Please design the case that keeps seven day strips of pills together at home and in a bag.

The strips stand side by side at 29.5 mm pitch. Measured from a strip's underside and centre:

- up to 21.3 mm high, it is 26 mm wide and 121.8 mm long
- by 21.9 mm it widens, reaching 14.8 mm right, 14.4 mm left, 62.5 mm to the front and 61.5 mm to the rear
- its top is at 27.75 mm

Strips lift straight up and need 5 mm standing proud to grip. Closed, the case may let them rise 0.8 mm at most, or their lids can open.

Strips and pills weigh 4 N together. The case is opened four times a day for five years, with 5 to 15 N at each fastening, and must survive a 0.75 m fall. The contents must be visible. Limits when closed: 235 x 150 x 36 mm and 140 g. We need 200,000 a year.

Seven thousand openings and a see-through wall point to clear polypropylene, with tray, cover and latches injection moulded in one shot, lying open. The cover turns on a web 0.3 mm thick and 190 mm long, so there is no pin to fit.

The tray is 204.4 x 122.9 mm inside at the mouth, which leaves the strips' lower bodies about 0.5 mm at each end there. Its lip stops 21.7 mm above the floor, just under the strips' full width, so their front ends can overhang it and the strips stand 6 mm proud. The shut cover leaves them 0.7 mm of headroom.

The cover's skirt lands on a flange round the mouth. Two flaps at the front, 118 mm apart, snap under lugs with 0.6 mm of lap. Steep holding flanks should give about 8 N to open, to be tested. Notches in the flange and windows in the flaps let the tool form lugs and claws without slides.

Walls of 1.8 mm give about 124 g. Closed, it measures 213 x 134.8 x 32.6 mm.

The part in FreeCAD (millimetres):

```python
"""Case. Shut and latched is opened = 0 with flaps = (0, 0).

z = 0 is the underside of the feet; the strips stand on the tray's floor, at z = 2.3. The front, with the latches, is at -y.
"""

import FreeCAD as App
import Part
from FreeCAD import Vector
from math import cos, degrees, pi, radians, sin, sqrt, tan

DRAFT, RIB_DRAFT, SHUT_OFF = 1, 0.5, 3  # on walls, on ribs, where steel shuts on steel
SQUARE = 90  # how far a latch flap lies open in the mould
SEAM = 0.05  # between a shut lid and its rim
WEB, WEB_R, WEB_ROOT = 0.3, 0.3, 0.2  # living hinges: thickness, radius and length of the flared ends
STRIP_PITCH = 29.5
CASE_L, CASE_W, CASE_R, CASE_EDGE_R = 213, 131.5, 5.5, 2.5
CASE_WALL, PLAY = 1.8, 0.3
TRAY_H, COVER_H = 23, 9.5
TRAY_INSET, FLANGE_T, LIP_H = 2.5, 2, 1
FLANGE_R, LIP_TAPER = 0.6, 15
FOOT_D, FOOT_H, FOOT_INSET, FOOT_TAPER = 8, 0.5, 7, 30
CASE_WEB_L, CASE_LAND = 190, 2
GATE_DIMPLE_D, GATE_DIMPLE = 8, 0.3  # under the middle of the floor
LATCH_X = 2 * STRIP_PITCH
FLAP_W, FLAP_TIP_W, FLAP_H, FLAP_R = 27, 24, 11.5, 3
FLAP_T, FLAP_LAND = 1.6, 1.5
WINDOW_W, WINDOW_H = 12, 4.5
LUG_W, LUG_T, LUG_DROP, LUG_OUT, LUG_EDGE = 10, 2, 6.5, 3.8, 0.6
BEAD, BEAD_RUN, BEAD_LAND = 0.7, 1.5, 0.3  # one under the lug's tip, and one on the flap's claw that snaps behind it
BEAD_BACK = 0.3  # run of the flanks that hold; they are steep, because the flap flattens them as it turns out
CLAW_T, CLAW_PLAY = 1.5, 0.1
CLAW_NOSE, CLAW_LEAD = 1.4, 0.2  # length and fall of the claw's top, which leads it in under the lug's bead
NOTCH_W, NOTCH_FOOT_W, NOTCH_STEP = 20, 14, 0.2
RIB_T, RIB_OUT = 1, 0.8  # the cover's ribs end above the tray's lip, clear of strips that slide
COVER_OPEN, FLAPS_OPEN = 74, (80, 40)
TRAY_L, TRAY_W, TRAY_R = CASE_L - 2 * TRAY_INSET, CASE_W - 2 * TRAY_INSET, CASE_R - TRAY_INSET
LUG_Z = TRAY_H - LUG_DROP
LATCHES = [Vector(-LATCH_X, 0, 0), Vector(LATCH_X, 0, 0)]
# the hinge axes pass through these points, and run along -x
COVER_AXIS = Vector(0, CASE_W / 2 + WEB_ROOT + CASE_LAND / 2, TRAY_H + SEAM / 2)
LUG_TIP, BEAD_W = -TRAY_W / 2 - LUG_OUT, BEAD_RUN + BEAD_LAND + BEAD_BACK
FLAP_SUNK, FLAP_BEND = WEB / 2 + WEB_R, 2 * FLAP_LAND / pi  # a flap's web starts just above the rim's edge, and folds to a quarter circle
FLAP_AXIS = Vector(0, -CASE_W / 2 - WEB_ROOT - FLAP_LAND / 2, FLAP_SUNK + FLAP_LAND / 2 - FLAP_BEND)
FLAP_Y, FLAP_Z = FLAP_SUNK - CASE_W / 2 - WEB_ROOT - FLAP_BEND, FLAP_SUNK - WEB_ROOT - FLAP_BEND  # inner face and root, latched
SILL_Z, CLAW_Y = -SEAM - LUG_DROP - BEAD - CLAW_PLAY, LUG_TIP + BEAD_W  # the claw's top, and where its bead is highest


def lean(height, angle=DRAFT):
    return height * tan(radians(angle))


def line(start, end):
    return Part.LineSegment(start, end).toShape()


def arc(start, middle, end):
    return Part.Arc(start, middle, end).toShape()


def downward(body, z):
    """Turns a body over to hang from height z, with its y towards the latches."""
    return body.rotated(Vector(0, 0, 0), Vector(1, 0, 0), 180).translated(Vector(0, 0, z))


def upright(body, origin):
    """Stands a body up at origin, with its y upwards and its z towards the front."""
    return body.rotated(Vector(0, 0, 0), Vector(1, 0, 0), 90).translated(origin)


def rounded(length, width, radius):
    """The corners of a rectangle, as (x, y, radius)."""
    x, y = length / 2, width / 2
    return [(-x, -y, radius), (x, -y, radius), (x, y, radius), (-x, y, radius)]


def drafted(corners, height, angle=DRAFT):
    """A body that narrows as it rises from z = 0. Its corners (x, y, radius) run counter-clockwise."""
    up = Vector(0, 0, 1)
    inset = lean(height, angle)
    points = [Vector(x, y, 0) for x, y, radius in corners]
    count = len(points)
    bottom, top, faces = [], [], []

    # conical corners
    for i in range(count):
        radius = corners[i][2]
        # outward normals of the sides that meet here
        before = (points[i] - points[i - 1]).normalize().cross(up)
        after = (points[(i + 1) % count] - points[i]).normalize().cross(up)
        miter = (before + after) * (1 / (1 + before.dot(after)))
        middle = (before + after).normalize()
        for ring, shift, z in ((bottom, 0, 0), (top, inset, height)):
            r = max(radius - shift, 0)
            centre = points[i] - miter * (shift + r) + up * z
            ring.append((centre + before * r, centre + middle * r, centre + after * r))
        if radius > 0:
            side = line(bottom[i][0], top[i][0])
            faces.append(side.revolve(centre, up, degrees(before.getAngle(after))))

    # flat sides
    for i in range(count):
        a, b = bottom[i - 1][2], bottom[i][0]
        c, d = top[i][0], top[i - 1][2]
        faces.append(Part.Face(Part.makePolygon([a, b, c, d, a])))

    # ends
    for ring in (bottom, top):
        edges = []
        for i in range(count):
            edges.append(line(ring[i - 1][2], ring[i][0]))
            if corners[i][2] > 0:
                edges.append(arc(*ring[i]))
        faces.append(Part.Face(Part.Wire(edges)))

    return Part.Solid(Part.Shell(faces))


def flared(length, width, end_length, end_width, height):
    """A block on z = 0 that runs from one centred rectangle to another."""
    wires = []
    for l, w, z in ((length, width, 0), (end_length, end_width, height)):
        x, y = l / 2, w / 2
        wires.append(Part.makePolygon([
            Vector(-x, -y, z), Vector(x, -y, z), Vector(x, y, z), Vector(-x, y, z), Vector(-x, -y, z)
        ]))
    return Part.makeLoft(wires, True, True)


def bar(outline, y, z):
    """A bar as wide as a lug, with its (y, z) outline drawn from the point given."""
    points = [Vector(-LUG_W / 2, y + p[0], z + p[1]) for p in outline]
    return Part.Face(Part.makePolygon(points + [points[0]])).extrude(Vector(LUG_W, 0, 0))


def swing(body, axis, angle):
    return body.rotated(axis, Vector(-1, 0, 0), angle)


def web(axis, land, length, opened, sunk, inward=Vector(0, -1, 0)):
    """A living hinge, sunk behind its axis; land / pi lets it fold shut to a half circle."""
    turn = radians(opened)
    edge, wide = WEB / 2, WEB / 2 + WEB_R
    mid = WEB_R * sqrt(0.5)
    across = Vector(-1, 0, 0).cross(inward)
    start = axis - Vector(length / 2, 0, 0)

    def place(x, y):
        return start + inward * x + across * y

    def fixed(x, y):
        return place(land / 2 + x, y - sunk)

    def swung(x, y):
        x, y = land / 2 + x, sunk - y
        return place(x * cos(turn) - y * sin(turn), x * sin(turn) + y * cos(turn))

    def bend(y):
        """The middle of the arc that is tangent to both ends."""
        reach = land / 2 * tan((pi - turn) / 4) - (sunk - y)
        return place(reach * cos(turn / 2), reach * sin(turn / 2))

    outline = Part.Wire([
        line(fixed(2 * WEB_R, wide), fixed(WEB_R, wide)),
        arc(fixed(WEB_R, wide), fixed(mid, wide - mid), fixed(0, edge)),
        arc(fixed(0, edge), bend(edge), swung(0, edge)),
        arc(swung(0, edge), swung(mid, wide - mid), swung(WEB_R, wide)),
        line(swung(WEB_R, wide), swung(2 * WEB_R, wide)),
        line(swung(2 * WEB_R, wide), swung(2 * WEB_R, -wide)),
        line(swung(2 * WEB_R, -wide), swung(WEB_R, -wide)),
        arc(swung(WEB_R, -wide), swung(mid, mid - wide), swung(0, -edge)),
        arc(swung(0, -edge), bend(-edge), fixed(0, -edge)),
        arc(fixed(0, -edge), fixed(mid, mid - wide), fixed(WEB_R, -wide)),
        line(fixed(WEB_R, -wide), fixed(2 * WEB_R, -wide)),
        line(fixed(2 * WEB_R, -wide), fixed(2 * WEB_R, wide)),
    ])
    return Part.Face(outline).extrude(Vector(length, 0, 0))


def pan(length, width, radius, depth, inset=0):
    """A drafted pan that hangs from z = 0, or the shape that lies inset within it."""
    height = depth - inset
    body = drafted(rounded(length - 2 * inset, width - 2 * inset, radius - inset), height)
    edges = [e for e in body.Edges if e.BoundBox.ZMin > height - 0.1]
    return downward(body.makeFillet(CASE_EDGE_R - inset, edges), 0)


def notch():
    """The gap in the tray's flange above a lug."""
    foot = LUG_Z + LUG_T
    height = TRAY_H + LIP_H - foot
    return flared(
        NOTCH_FOOT_W,
        2 * (TRAY_INSET + NOTCH_STEP),
        NOTCH_W,
        2 * (TRAY_INSET + NOTCH_STEP + lean(height)),
        height,
    ).translated(Vector(0, -CASE_W / 2, foot))


def tray():
    root = (CASE_WALL - TRAY_W) / 2 - LUG_TIP
    rim = Vector(0, 0, TRAY_H)
    # flange
    base = downward(drafted(rounded(CASE_L, CASE_W, CASE_R), FLANGE_T), TRAY_H)
    base = base.fuse(pan(TRAY_L, TRAY_W, TRAY_R, TRAY_H - FOOT_H).translated(rim)).removeSplitter()
    underside = TRAY_H - FLANGE_T
    corner = App.BoundBox(
        -TRAY_L / 2 - 1, -TRAY_W / 2 - 1, underside - 0.1,
        TRAY_L / 2 + 1, TRAY_W / 2 + 1, underside + 0.1,
    )
    base = base.makeFillet(FLANGE_R, [e for e in base.Edges if corner.isInside(e.BoundBox)])
    base = base.cut(pan(TRAY_L, TRAY_W, TRAY_R, TRAY_H - FOOT_H, CASE_WALL).translated(rim))

    # lip, which leads the cover's skirt onto the flange
    inset = CASE_WALL - lean(LIP_H, LIP_TAPER)
    mouth = downward(
        drafted(rounded(TRAY_L - 2 * inset, TRAY_W - 2 * inset, TRAY_R - inset), LIP_H, LIP_TAPER),
        TRAY_H + LIP_H,
    )
    lip = drafted(rounded(TRAY_L, TRAY_W, TRAY_R), LIP_H, LIP_TAPER).translated(rim).cut(mouth)
    base = base.fuse(lip)

    # lugs, with a bead under the tip
    lug = bar(
        [(0, 0), (BEAD_RUN, -BEAD), (BEAD_RUN + BEAD_LAND, -BEAD), (BEAD_W, 0), (root, 0), (root, LUG_T),
         (LUG_EDGE, LUG_T), (0, LUG_T - LUG_EDGE)],
        LUG_TIP,
        LUG_Z,
    )
    for at in LATCHES:
        base = base.cut(notch().translated(at)).fuse(lug.translated(at))

    # feet
    x, y = TRAY_L / 2 - FOOT_INSET, TRAY_W / 2 - FOOT_INSET
    feet = [
        Part.makeCone(FOOT_D / 2 - lean(FOOT_H, FOOT_TAPER), FOOT_D / 2, FOOT_H, Vector(i * x, j * y, 0))
        for i in (-1, 1)
        for j in (-1, 1)
    ]
    # dimple for the gate's scar
    dimple = Part.makeCone(
        GATE_DIMPLE_D / 2,
        GATE_DIMPLE_D / 2 - lean(GATE_DIMPLE, FOOT_TAPER),
        GATE_DIMPLE,
        Vector(0, 0, FOOT_H),
    )
    return base.multiFuse(feet).cut(dimple)


def window():
    """The opening in a latched flap, with the cover's rim at z = 0. The claw's bead is formed through it, with no slide."""
    depth = CLAW_Y - FLAP_Y + FLAP_T
    flare = 2 * lean(depth, SHUT_OFF)
    return upright(
        flared(WINDOW_W, WINDOW_H, WINDOW_W + flare, WINDOW_H + flare, depth),
        Vector(0, CLAW_Y, SILL_Z + WINDOW_H / 2),
    )


def latch_flap():
    """A flap, latched, with the cover's rim at z = 0. About 8 N at its tip flips it off its lug, and it stays clear."""
    root = FLAP_Y - CLAW_Y
    face = [(-FLAP_TIP_W / 2, -FLAP_H, FLAP_R), (FLAP_TIP_W / 2, -FLAP_H, FLAP_R), (FLAP_W / 2, 0, 0),
            (-FLAP_W / 2, 0, 0)]
    flap = upright(drafted(face, FLAP_T), Vector(0, FLAP_Y, FLAP_Z)).cut(window())
    claw = bar(
        [(root, 0), (root, -CLAW_T), (CLAW_NOSE, -CLAW_T / 2), (CLAW_NOSE, BEAD - CLAW_LEAD),
         (BEAD_LAND, BEAD), (0, BEAD), (-BEAD_BACK, 0)],
        CLAW_Y,
        SILL_Z,
    )
    return flap.fuse(claw)


def cover(flaps):
    """The cover, shut, with its rim at z = 0."""
    lid = downward(
        pan(CASE_L, CASE_W, CASE_R, COVER_H).cut(pan(CASE_L, CASE_W, CASE_R, COVER_H, CASE_WALL)),
        0,
    )
    rib_h = COVER_H - CASE_WALL - LIP_H - PLAY
    end_rib = drafted(rounded(2 * RIB_OUT, RIB_T, 0), rib_h, RIB_DRAFT)
    end_ribs = [  # a rib on each end skirt
        downward(end_rib.translated(Vector(side * (CASE_L / 2 - CASE_WALL), 0, 0)), COVER_H - CASE_WALL)
        for side in (-1, 1)
    ]
    latch_rib = drafted(rounded(RIB_T, 2 * RIB_OUT, 0), rib_h, RIB_DRAFT)
    latch_ribs = [  # a rib on each side of a latch
        downward(
            latch_rib.translated(Vector(at.x + side * STRIP_PITCH / 2, CASE_W / 2 - CASE_WALL, 0)),
            COVER_H - CASE_WALL,
        )
        for at in LATCHES
        for side in (-1, 1)
    ]
    lid = lid.multiFuse(end_ribs + latch_ribs)
    for at, opened in zip(LATCHES, flaps):
        hinge = web(FLAP_AXIS, FLAP_LAND, FLAP_TIP_W, SQUARE + opened, FLAP_SUNK - FLAP_AXIS.z, Vector(0, 1, 0))
        lid = lid.fuse(hinge.translated(at))
        lid = lid.fuse(swing(latch_flap(), FLAP_AXIS, opened).translated(at))
    return lid


opened = COVER_OPEN
flaps = FLAPS_OPEN

case = (
    tray()
    .fuse(web(COVER_AXIS, CASE_LAND, CASE_WEB_L, opened, CASE_LAND / pi))
    .fuse(swing(cover(flaps).translated(Vector(0, 0, TRAY_H + SEAM)), COVER_AXIS, opened))
    .removeSplitter()
)

result = case
Part.show(result)
```
